- Carries a free-standing talking bust of 5.2 kg on a counter; 20 a year.
- Datum: centre of the top face, x to the side, y to the rear.
- On top: two column brackets, 4 mm screws at (±34, 29) and (±34, 55); a connector panel, 3.9 mm screws at (0, 71) and (±39, 71).
- Four wooden blocks near (±120, ±46), each held from below by two 3.9 mm screws on 12 mm washers. Each must shift 1.5 mm any way.
- Boards stand within the base's thickness: 120 x 70 mm centred at (0, -52), and 30 x 50 mm at (±80, -16). A servo above, x -17 to 37 and y ±10, must come out downward.
- A tray closes the underside, 2.9 mm screws at (±85, 23) and (±45, -101).
- Rubber feet, 12 mm across, with 2.9 mm screws. Where the public reaches it, two 4 mm screws come up through the counter.
- Visitors lean on it with 100 N. Counter space is 450 x 320 mm. Indoors; the edge is seen.

The base must be stiff, hold wood screws and look finished at its edge. I rout it from 22 mm plywood and varnish it. The thickness takes 17 mm pilots from above and leaves 5 mm under them.

The outline is a 372 x 274 mm oval with its upper edge rounded to 3 mm. Six feet stand near the rim, at (±60, ±127) and (±172, 0). The weight then resists tipping forward with 51 N x 0.127 m = 6.5 N m. That is modest, so two pilots at (0, ±118) take screws through a public counter.

One opening serves boards and servo. It is 198 mm wide, from y = 13 to -91, with its front corners cut off to pass between the blocks. At least 70 mm of wood remains at its sides and about 45 mm in front. The blocks' screws pass through 7 mm holes, which give a 3.9 mm screw 1.5 mm each way.

The part in CadQuery (millimetres):

```python
"""Base. Its underside lies on z = 0 and its top face, the brief's datum, on z = 22; the torso's functions count z from the counter, 6 below the underside."""

import math
import cadquery as cq

BASE_L, BASE_W, BASE_T, BASE_EDGE = 372, 274, 22, 3
FOOT_H = 6
FOOT_X = 60
FOOT_Y = 127
FOOT_END = 172
FIXING_Y = 118  # pilots for two 4 mm screws through a counter, where it stands among visitors
DECK = FOOT_H + BASE_T
BLOCK_PITCH, BLOCK_SCREW_IN, BLOCK_IN, BLOCK_HOLE = 26, 14, 4.7, 7  # wide holes in the base let each block be set to the shell
HATCH_X, HATCH_NOSE, HATCH_Y, HATCH_R = 99, 64, (13, -45, -91), 8  # the opening for boards and pan servo
TRAY_Y = (29, -46, -107)
TRAY_SCREW_X = (85, 45)
TRAY_SCREW_IN = 6
TORSO_SCREW_Y, TORSO_SCREW_Z, TORSO_SCREW_DIP = 58, 45, 5
PILOT, PILOT_DEEP = {2.2: 1.6, 2.9: 2.0, 3.5: 2.5, 4: 2.8}, {2.9: 12, 4: 17}  # pilot drills in wood
NECK_R = 54
NECK_TOP = 403
TRUNK_STEP = 25  # one row every 25 from the floor: half width, depth of chest, depth of back, fullness
TRUNK = [(154, 105, 100, 2.3), (154, 105, 100, 2.3), (154, 105, 100, 2.3), (163, 105, 101, 2.35), (175, 106, 103, 2.4),
         (183, 108, 105, 2.45), (189, 111, 107, 2.4), (196, 112, 108, 2.3), (203, 104, 107, 2.2), (210, 90, 104, 2.1),
         (216, 76, 97, 2), (204, 63, 86, 1.9), (135, 52, 72, 1.9), (75, 49, 60, 2), (52, 51, 54, 2), *[(NECK_R, NECK_R, NECK_R, 2)] * 3]
ARM_X, ARM_Z, ARM_WIDE, ARM_DEEP, ARM_UP, ARM_DOWN = 187, 202, 63, 61, 60, 80  # the ball of the shoulder
STUMP_X, STUMP_LEAN = 239, 23  # the flat face that closes it
STUMP_DRAFT = 2  # it falls away from the seam, so that each half leaves its tool
PEC_HIGH = 16
PEC_EDGE = [(z,) for z in (122, 92, 78, 72, 73, 81, 100, 135, 180, 230)]  # lower edge of the chest muscle, from the middle outward
CHEST_MARKS = [  # x, z, length, width, slant, height
    (98, 277, 46, 13, 6, 4),  # collar bone
    (92, 296, 28, 11, -4, -2),  # hollow over it
    (143, 240, 34, 22, -65, -6),  # hollow in front of the shoulder
    (168, 170, 45, 18, -65, -2.5),  # fold of the armpit
    (28, 344, 40, 13, 68, 4),  # neck muscle
    (0, 322, 16, 12, 90, -1.5),  # pit of the throat
    (0, 360, 16, 14, 90, 1.5),  # larynx
    (0, 50, 60, 14, 90, -2),  # middle line of the belly
    (120, 98, 7, 7, 0, 3),  # nipple
]
BACK_MARKS = [(0, 190, 100, 22, 90, -6), (78, 195, 60, 42, 75, 6)]  # spine and shoulder blade
SEAT_Y, SEAT_Z, SEAT_LEAN = -84, 241, 27  # the loudspeaker's flat seat
BACK_Y = 94
RING_R = 68
COLUMN_Y = 42
COLUMN_W = 40
ANGLE_SCREW_X = 14
ANGLE_PITCH = 26
PANEL_W = 136
PANEL_H = 58
PANEL_Y = 88
PANEL_SCREWS = (-39, 0, 39)
PANEL_SCREW_IN = 17
SIDES = (1, -1)


def sin(degrees):
    return math.sin(math.radians(degrees))


def cos(degrees):
    return math.cos(math.radians(degrees))


def grid(dx, dy):
    return [(sx * dx / 2, sy * dy / 2) for sx in SIDES for sy in SIDES]


FEET = grid(2 * FOOT_X, 2 * FOOT_Y) + [(side * FOOT_END, 0) for side in SIDES]
FIXINGS = [(0, side * FIXING_Y) for side in SIDES]
ANGLE_SCREWS = [(x, COLUMN_Y + y) for x, y in grid(COLUMN_W + 2 * ANGLE_SCREW_X, ANGLE_PITCH)]
TRAY_SCREWS = [(side * x, y) for x, y in zip(TRAY_SCREW_X, (TRAY_Y[0] - TRAY_SCREW_IN, TRAY_Y[2] + TRAY_SCREW_IN)) for side in SIDES]
BLOCK_SCREWS = [(side * BLOCK_PITCH / 2, -BLOCK_SCREW_IN) for side in SIDES]


def fair(rows, at):
    """The fair curve that the rows control, at a row number."""
    k = math.floor(at)
    t, u = at - k, 1 - (at - k)
    near = [rows[min(max(k + i, 0), len(rows) - 1)] for i in (-1, 0, 1, 2)]
    return [(u ** 3 * a + (4 - 6 * t * t + 3 * t ** 3) * b + (4 - 6 * u * u + 3 * u ** 3) * c + t ** 3 * d) / 6 for a, b, c, d in zip(*near)]


def ease(value, start, end):
    """Runs softly from 0 at start to 1 at end."""
    t = min(max((value - start) / (end - start), 0), 1)
    return t ** 3 * (10 + t * (6 * t - 15))


def blend(a, b, width):
    """Two bodies, joined by a blend."""
    return min(a, b) - (max(width - abs(a - b), 0) / width) ** 3 * width / 6


def oval(offsets, radii, full):
    """How far a point lies outside an oval body; full is 2 for an ellipse, more for a fuller one."""
    size = sum(abs(o / r) ** full for o, r in zip(offsets, radii)) ** (1 / full) + 1e-9
    return (size - 1) / (math.hypot(*(abs(o / r / size) ** (full - 1) / r for o, r in zip(offsets, radii))) + 1e-9)


def relief(marks, x, z):
    """The height of the swellings and hollows at a place; those off the middle come in pairs."""
    return sum(high * math.exp(-((dx * cos(slant) + (z - z0) * sin(slant)) / long) ** 2 - (((z - z0) * cos(slant) - dx * sin(slant)) / wide) ** 2)
               for x0, z0, long, wide, slant, high in marks for dx in ((x - x0, -x - x0) if x0 else (x,)))


def torso_form(x, y, z):
    """How far a point lies outside the torso: trunk and shoulders with their muscles, the stumps' faces, and two flat seats."""
    x, front = abs(x), y < 0
    proud = relief(CHEST_MARKS if front else BACK_MARKS, x, z)
    if front:
        edge, = fair(PEC_EDGE, math.hypot(x, 5) / TRUNK_STEP)
        proud += PEC_HIGH * ease(z - edge, -20, 36) * ease(z, 270, 110) * ease(x, 230, 100) * (1 - 0.55 * math.exp(-math.hypot(x, 6) / 20))
    deep = abs(y) - proud * ease(abs(y), 0, 50) * ease(z, NECK_TOP - 3, NECK_TOP - 43)
    wide, chest, back, full = fair(TRUNK, z / TRUNK_STEP)
    slope = (fair(TRUNK, (z + 1) / TRUNK_STEP)[0] - wide) * min(x / wide, 1) ** 2
    trunk = oval((x, deep), (wide, chest if front else back), full) / math.hypot(1, slope)
    arm = oval((x - ARM_X, deep, z - ARM_Z), (ARM_WIDE, ARM_DEEP, ARM_UP if z > ARM_Z else ARM_DOWN), 2.25)
    stump = (x - STUMP_X) * cos(STUMP_LEAN) - (z - ARM_Z) * sin(STUMP_LEAN) + (math.hypot(y, 2) - 10) * sin(STUMP_DRAFT)
    body = -blend(-blend(trunk, arm, 12 + 30 * ease(z, 125, 200)), -stump, 11)
    if front:
        seat = (SEAT_Y - y) * cos(SEAT_LEAN) + (z - SEAT_Z) * sin(SEAT_LEAN)
        return body + (seat - body) * ease(math.hypot(x, (z - SEAT_Z) / cos(SEAT_LEAN)), RING_R + 26, RING_R - 2) * ease(-y, 0, 35)
    return body + (y - BACK_Y - body) * ease(x, PANEL_W / 2 + 40, PANEL_W / 2) * ease(z, DECK + PANEL_H + 50, DECK + PANEL_H) * ease(y, 0, 35)


def spot(form, path, inside=0.5, outside=1.5):
    """Where a path leaves a form: the point, and the way that the surface faces there."""
    for _ in range(22):
        middle = (inside + outside) / 2
        inside, outside = (inside, middle) if form(*path(middle)) > 0 else (middle, outside)
    x, y, z = path(inside)
    way = [form(x + a, y + b, z + c) - form(x - a, y - b, z - c) for a, b, c in ((0.01, 0, 0), (0, 0.01, 0), (0, 0, 0.01))]
    return cq.Vector(x, y, z), cq.Vector(*way).normalized()


def torso_screws():
    """The four screws round the torso's foot: each on the skin, its z outward."""
    places = []
    for side in SIDES:
        for y in (-TORSO_SCREW_Y, TORSO_SCREW_Y):
            point, way = spot(torso_form, lambda r: (side * r, y, TORSO_SCREW_Z), 100, 200)
            out = cq.Vector(way.x, way.y, 0).normalized()
            places.append(cq.Plane(point, (-out.y, out.x, 0), out * cos(TORSO_SCREW_DIP) - cq.Vector(0, 0, sin(TORSO_SCREW_DIP))))
    return places


def block_places():
    """Each block stands against the inside of the torso's foot, its y outward."""
    places = []
    for screw in torso_screws():
        foot = cq.Plane((screw.origin.x, screw.origin.y, DECK), screw.xDir * -1, (0, 0, 1))
        places.append(cq.Plane(foot.toWorldCoords((0, -BLOCK_IN)), foot.xDir, (0, 0, 1)))
    return places


def block_screws():
    return [place.toWorldCoords(screw).toTuple()[:2] for place in block_places() for screw in BLOCK_SCREWS]


def base_pilots():
    """The pilot holes in the base's top."""
    return [*ANGLE_SCREWS, *[(x, PANEL_Y - PANEL_SCREW_IN) for x in PANEL_SCREWS]]


def hatch_outline(wide, nose, levels):
    """A rectangle with its front corners cut off, to pass between the torso's blocks."""
    right = list(zip((wide, wide, nose), levels))
    points = [(-x, y) for x, y in right] + right[::-1]
    return cq.Sketch().polygon([*points, points[0]]).vertices().fillet(HATCH_R)


hatch = hatch_outline(HATCH_X, HATCH_NOSE, HATCH_Y)
base = (
    cq.Workplane("XY")
    .slot2D(BASE_L, BASE_W)
    .extrude(BASE_T)
    .faces(">Z")
    .edges()
    .fillet(BASE_EDGE)
    .cut(cq.Workplane("XY").placeSketch(hatch).extrude(BASE_T))
)
base = (
    base.copyWorkplane(cq.Workplane("XY", origin=(0, 0, BASE_T)))
    .pushPoints(base_pilots())
    .circle(PILOT[4] / 2)
    .cutBlind(-PILOT_DEEP[4])
)
base = (
    base.copyWorkplane(cq.Workplane("XY"))
    .pushPoints(FEET + TRAY_SCREWS)
    .circle(PILOT[2.9] / 2)
    .cutBlind(PILOT_DEEP[2.9])
    .pushPoints(FIXINGS)
    .circle(PILOT[4] / 2)
    .cutBlind(PILOT_DEEP[4])
    .pushPoints(block_screws())
    .circle(BLOCK_HOLE / 2)
    .cutBlind(BASE_T)
)

result = base
```
